A loading deck has two upright steel sheets whose bare top edges lie where hands reach. They need covering.

- Sheet: 2 mm thick, top edge straight and 640 mm long.
- A flat plate slides over it lengthwise, 8.1 mm above the bare edge. Coming in from one end, the plate may be 7 mm low; it reaches its proper height once its front is 70 mm in.
- Beside one sheet, a fixed steel strip stands 2.5 mm from its face.
- The cover must stay on when brushed by hands or cables.
- Indoors. Four a year.

The plate overhead sets both height and length. A U-profile of EPDM with a 4 mm crown leaves 4.1 mm under the plate at its proper height, but a plate 7 mm low would strike it. The edging is therefore 560 mm long and starts 80 mm from the entry end, 10 mm after the plate has risen. The bare sheet in front of it still clears the low plate by 1.1 mm. But those first 80 mm of each sheet lie where hands reach, so the edging alone misses the need. They are covered with polyester cloth tape, 19 mm wide and 0.3 mm thick, folded over the edge. It sticks to 8.5 mm of each face and leaves 0.8 mm under the low plate. Tape this thin doesn't blunt a sharp edge, so the sheet's designer is asked to round the top edges and end corner of those 80 mm to 0.5 mm, before the sheet is painted. The model holds only the edging.

The legs are 1.5 mm thick, which leaves 1 mm to the steel strip. They reach 8 mm down the sheet, enough surface for the glue that holds the profile on.

EPDM is soft to the hand and ages well. The profile comes by the metre, so the only work on it is two square cuts.

The model, in build123d:

```python
"""Edging. It runs along x, about its middle; z = 0 is the top of its crown, 4 above the sheet's bare edge."""

from functools import cache
from build123d import *

UPRIGHT_T = 2
EDGING_H, EDGING_T, EDGING_CROWN = 12, 1.5, 4
EDGING_L = 560  # it begins 80 from the entry end, where a plate that comes in low has risen; tape covers the edge before it
EDGING = [(side * y, z) for side, y, z in ((-1, UPRIGHT_T / 2 + EDGING_T, 0), (-1, UPRIGHT_T / 2 + EDGING_T, -EDGING_H), (-1, UPRIGHT_T / 2, -EDGING_H), (-1, UPRIGHT_T / 2, -EDGING_CROWN),
                                           (1, UPRIGHT_T / 2, -EDGING_CROWN), (1, UPRIGHT_T / 2, -EDGING_H), (1, UPRIGHT_T / 2 + EDGING_T, -EDGING_H), (1, UPRIGHT_T / 2 + EDGING_T, 0))]


@cache
def make_edging():
    with BuildPart() as edging:
        with BuildSketch(Plane.YZ):
            Polygon(*EDGING, align=None)
        extrude(amount=EDGING_L / 2, both=True)
    return edging.part


result = make_edging()
```
